The plate ties together the top of a robot's frame and carries its fog column; a plastic deck lies flat on it. From the robot's centre, with y to the rear, it meets M5-tapped uprights at (±160, ±114), M4 nuts of the cabinet at (±189, −85) and (±189, 15) and of a screen bracket at (±45, −101), and M5 column screws from above at (±48, −28) and (±48, 68). A 75 mm pipe passes at (0, 20), and a switch and a beacon, up to 42 mm across, hang at (±154, 70). Under the deck's front joint, at y = −127, a 9 × 3 mm foam strip must be squeezed to 2 mm. The cabinet is 400 × 420 mm outside with corners cut by 80. A push on the column's head puts 24 N m on its screws; 150 a year.

Everything that ends under the deck must be flush, and weight this high harms stability. I use 6 mm 6061-T6, laser-cut. It is thick enough to countersink the M5 and M4 screws and to tap M5 for the column. The 24 N m loads each column screw with 24 / 0.096 / 2 = 125 N, which is light for that thread.

The plate is 392 mm wide and keeps 4 mm inside the cabinet's outline, but 2.6 mm at its two front corners. It has an 80 mm hole for the pipe and two of 50 mm for the switch and the beacon. Two windows of 100 × 110 mm take out 0.35 kg.

Along the front edge a bed is milled 2 mm deep and 9.5 mm wide. The strip stands 1 mm proud in it, and the deck and fascia press it down by a third.

The part in build123d (millimetres):

```python
"""Top plate."""

import math
from build123d import *

WIDTH, DEPTH, CORNER = 400, 420, 80
PLATE_T = 6
FLANGE_SCREW = 11
CLEAR = {3: 3.4, 4: 4.5, 5: 5.5, 6: 6.6, 8: 9}  # clearance holes, ISO 273
CSK = {3: 6.8, 4: 9, 5: 11.3, 6: 13.5}  # countersinks for ISO 10642
HOOD_SEAM = -127
SEAM_SEAL, SEAM_REBATE = (9, 3), 2  # closed-cell sponge under the joint of deck and fascia, squeezed by a third
HANGER_SCREW = (45, -101)
STOP_AT = (-154, 70)
BEACON_AT = (154, 70)
COLUMN_Y = 20
COLUMN_SCREW = 48
RISER_HOLE = 80
UPRIGHT_AT = (160, 114)
TOP_SCREW_Y = (-85, 15)
SIDES = (-1, 1)
DOWN = (Align.CENTER, Align.CENTER, Align.MAX)


def pair(x, y):
    return [(s * x, y) for s in SIDES]


def four(x, y, about=(0, 0)):
    return [(about[0] + s * x, about[1] + t * y) for s in SIDES for t in SIDES]


def octagon(w, d, cut):
    """Corners of a rectangle with cut corners, anticlockwise from the left side's rear end."""
    x, y = w / 2, d / 2
    return [(-x, y - cut), (-x, cut - y), (cut - x, -y), (x - cut, -y), (x, cut - y), (x, y - cut), (x - cut, y), (cut - x, y)]


def plan(grow=0.0):
    return octagon(WIDTH + 2 * grow, DEPTH + 2 * grow, CORNER + grow * (2 - math.sqrt(2)))


def rounded(points, r):
    with BuildSketch() as s:
        Polygon(*points, align=None)
        fillet(s.vertices(), r)
    return s.sketch


TOP_SCREWS = [p for y in TOP_SCREW_Y for p in pair(WIDTH / 2 - FLANGE_SCREW, y)]
UPRIGHTS = four(*UPRIGHT_AT)
COLUMN_SCREWS = four(COLUMN_SCREW, COLUMN_SCREW)


def top_plate_blank():
    corners, front = plan(-4), HOOD_SEAM - SEAM_SEAL[0] / 2
    with BuildPart() as plate:
        with BuildSketch():
            add(rounded([(corners[0][0], front), (corners[5][0], front), *corners[5:], corners[0]], 2))
            with Locations(*pair(118, -36)):
                RectangleRounded(100, 110, 15, mode=Mode.SUBTRACT)
            for place, d in (((0, COLUMN_Y), RISER_HOLE), (STOP_AT, 50), (BEACON_AT, 50)):
                with Locations(place):
                    Circle(d / 2, mode=Mode.SUBTRACT)
        extrude(amount=PLATE_T)
        for places, d in ((UPRIGHTS, 5), (TOP_SCREWS + pair(*HANGER_SCREW), 4)):
            with Locations(*[(x, y, PLATE_T) for x, y in places]):
                CounterSinkHole(CLEAR[d] / 2, CSK[d] / 2, counter_sink_angle=90)
        with Locations(*[(x, y + COLUMN_Y) for x, y in COLUMN_SCREWS]):
            Hole(2.5)
    return plate.part


with BuildPart() as plate:
    add(top_plate_blank())
    with Locations((0, HOOD_SEAM, PLATE_T)):  # bed of the seam's seal
        Box(WIDTH, SEAM_SEAL[0] + 1, SEAM_REBATE, align=DOWN, mode=Mode.SUBTRACT)

result = plate.part
```
